The flight board of a cargo drone rides on four gel mounts in the closed nose. It is too light to filter vibration by itself. Design a cover that protects it and makes up the mass.

The rotors shake the nose from 29.5 Hz upward. The mounts have 0.35 N/mm each, and I want the assembly below 16 Hz. The board weighs about 25 g.

Datum: the centre of the board's front face; z forward, y up. The board is 80 x 94 x 1.6 mm, with M3 screws into the mounts at (±35, ±42). Plugs leave its top edge between x -27 and 27, and one leaves at the middle of the -x edge, all about 2 mm in front of the face. The nose's panel is 17.6 mm behind the datum. Leads cross 21.4 mm in front of it, and other units stand at x ±58. We need 1,000 a year.

Four mounts give 1.4 N/mm, so 16 Hz needs at least 1,400 / (2π × 16)² = 0.14 kg. The cover should therefore be heavy for its size, and A380 die-cast with 3 mm walls suits that.

It is a hood of 90 x 104 mm and 20 mm deep, with nine fins 7 mm high on its front. That makes about 160 g, and with the board the assembly sits near 14 Hz.

Four posts inside reach down to the board at its screws. Long M3 screws pass through 3.4 mm holes and clamp hood and board to the mounts as one mass.

The rim ends 7.6 mm behind the board's face, so it covers the edges and stays 10 mm off the panel. The fins end 19.4 mm in front, short of the leads. A 56 mm notch at the top and a 12 mm one at the side let the plugs out.

CAD program (CadQuery, mm):

```python
"""Avionics case."""

import cadquery as cq

BOARD_T = 1.6
BULKHEAD_T = 2
AVIONICS_W = 90
AVIONICS_H = 104
AVIONICS_DEPTH = 20
FLIGHT_SCREW_X = 35
FLIGHT_SCREW_Z = 42
STANDOFF_L = 8


def four(x, y):
    return [(x, y), (-x, y), (-x, -y), (x, -y)]


def pad(w, h, r):
    return cq.Sketch().rect(w, h).vertices().fillet(r)


CLEAR = {2: 2.4, 3: 3.4, 4: 4.5, 5: 5.5, 6: 6.6, 8: 8.4}

FLIGHT_SCREWS = four(FLIGHT_SCREW_X, FLIGHT_SCREW_Z)
FLIGHT_TOP = STANDOFF_L - BULKHEAD_T + BOARD_T


def avionics_body(inset):
    return (
        cq.Workplane("XY")
        .placeSketch(pad(AVIONICS_W - 2 * inset, AVIONICS_H - 2 * inset, 7 - inset))
        .extrude(AVIONICS_DEPTH - inset, taper=2)
    )


def notch(half, wall):
    return (
        wall.polyline([(-half - 1, -1), (half + 1, -1), (half, 14), (-half, 14)])
        .close()
        .extrude(10)
    )


def avionics_casting():
    """A finned hood over the flight board, and the mass on its gel mounts; z = 0 is its rim"""
    fins = (
        cq.Workplane("XY", origin=(0, 0, AVIONICS_DEPTH))
        .rarray(7, 1, 9, 1)
        .placeSketch(pad(3, AVIONICS_H - 10, 1.4))
        .extrude(7, taper=3)
    )
    posts = (
        cq.Workplane(cq.Plane((0, 0, AVIONICS_DEPTH - 1), (1, 0, 0), (0, 0, -1)))
        .pushPoints(FLIGHT_SCREWS)
        .circle(7.6 / 2)
        .extrude(AVIONICS_DEPTH - 1 - FLIGHT_TOP, taper=2)
    )
    # notches for the plugs
    end_notch = notch(28, cq.Workplane("XZ", origin=(0, AVIONICS_H / 2 + 5, 0))).edges("|Y and >Z").fillet(3)
    side_notch = notch(6, cq.Workplane("YZ", origin=(-AVIONICS_W / 2 - 5, 0, 0))).edges("|X and >Z").fillet(3)
    return (
        avionics_body(0)
        .cut(avionics_body(3))
        .union(fins)
        .union(posts)
        .cut(end_notch)
        .cut(side_notch)
    )


result = (
    avionics_casting()
    .copyWorkplane(cq.Workplane("XY", origin=(0, 0, AVIONICS_DEPTH)))
    .pushPoints(FLIGHT_SCREWS)
    .hole(CLEAR[3])
)
```
